This is the load-bearing bone of a serving robot's upper arm, hidden under covers. It joins two bought or turned joint units whose axes are parallel and 210 mm apart. 60 are needed a year.

Datum: the shoulder axis, arm hanging.

- Shoulder hub, on the inner side: 50 mm across, pilot 23.94 mm and 3 high, four M5 screws on a 37 mm circle at 45 degrees, 4 mm dowel 18.5 mm above the axis. A cable passes through the middle.
- Elbow unit, on the outer side: 57 mm across, pilot 37.7 mm and 3 high, with a 34 mm output that turns in its middle and reaches 13 mm inward, four M4 threads on a 47 mm circle at 45 degrees, 4 mm dowel 23.5 mm below its axis.
- Covers are held by M4 screws from outside, 19 mm either side of the axis and at 52 mm below it, and by 3.5 mm screws through the part, 14 mm either side at 32 mm below.
- Shoulder torque: 54 N m at peak.
- Room between the joints: 56 mm wide, narrowing from 167 mm below the axis to 48 mm at the opening of the elbow's cover, 174 to 182 mm below it.

Both joints bolt to flat faces, so a flat plate is enough: 8 mm of 6061-T6, laser-cut, with the shoulder's pilot bore and both dowel holes reamed in one jig. The elbow's pilot drops into a 38 mm hole, with 0.3 mm of play, and its output passes through.

The plate stands on edge to the load. It is 44 mm wide, and its weakest section lies through the hub's two lower screw holes, 13 mm below the shoulder axis, where the modulus is about 1,890 mm³. The peak of 54 N m gives 29 MPa there, a small part of what the alloy bears.

The ends swell to fit the bolt circles: 50 mm across at the shoulder, 60 at the elbow, with 8 mm fillets where they meet the shank. The 24 mm shoulder bore takes the hub's pilot from one side and leaves the way open for the cable.

Dowel holes are 4.05 mm, so that the bar slips over the pins and nothing is pressed against a joint's bearing. The outside cover screws have M4 threads in the plate itself.

CAD program (CadQuery, mm):

```python
"""Upper arm bar. It lies flat, with the shoulder axis on z: y is up along the hanging arm, and z points outward."""

from math import cos, radians, sin
import cadquery as cq

UPPER_ARM = 210
CLEAR = {3: 3.4, 4: 4.5, 5: 5.5, 6: 6.6, 8: 9, 10: 10.5}  # clearance holes by thread
BAR = 8


def pairs(*points):
    """Each point and its twin on the other side of the bar's middle line."""
    return [(side * x, *rest) for x, *rest in points for side in (1, -1)]


def circle_of(count, diameter, start=45):
    return [(diameter / 2 * cos(radians(start + 360 * k / count)), diameter / 2 * sin(radians(start + 360 * k / count))) for k in range(count)]


HUB_SCREWS = circle_of(4, 37)
PILOT = (24, 3)
ELBOW_SPIGOT = 38
DOWEL_HOLE = 4.05
HUB_DOWEL = (0, 18.5)
ELBOW_DOWEL = (0, -23.5)
UPPER_BAR_WIDTH = 44
UPPER_BAR_EYES = (25, 30)
OUTER_CAP_SCREWS = pairs((19, 0))
INNER_CAP_SCREWS = pairs((14, -32))
SLEEVE_BOSS_Z = -52
ELBOW_CASE_SCREWS = circle_of(4, 47)


bar = (
    cq.Workplane("XY")
    .circle(UPPER_BAR_EYES[0])
    .extrude(BAR)
    .moveTo(0, -UPPER_ARM / 2)
    .rect(UPPER_BAR_WIDTH, UPPER_ARM)
    .extrude(BAR)
    .moveTo(0, -UPPER_ARM)
    .circle(UPPER_BAR_EYES[1])
    .extrude(BAR)
    .edges("|Z")
    .filter(lambda e: abs(abs(e.Center().x) - UPPER_BAR_WIDTH / 2) < 0.1)
    .fillet(8)
)

bar = (
    bar.faces(">Z")
    .workplane(origin=(0, 0, 0))
    .pushPoints([(0, 0)])
    .hole(PILOT[0])
    .pushPoints(HUB_SCREWS)
    .hole(CLEAR[5])
    .pushPoints(OUTER_CAP_SCREWS + [(0, SLEEVE_BOSS_Z)])
    .hole(4)
    .pushPoints(INNER_CAP_SCREWS + [(y, z - UPPER_ARM) for y, z in ELBOW_CASE_SCREWS])
    .hole(CLEAR[4])
    .pushPoints([(0, -UPPER_ARM)])
    .hole(ELBOW_SPIGOT)
    .pushPoints([HUB_DOWEL, (ELBOW_DOWEL[0], ELBOW_DOWEL[1] - UPPER_ARM)])
    .hole(DOWEL_HOLE)
)

result = bar
```
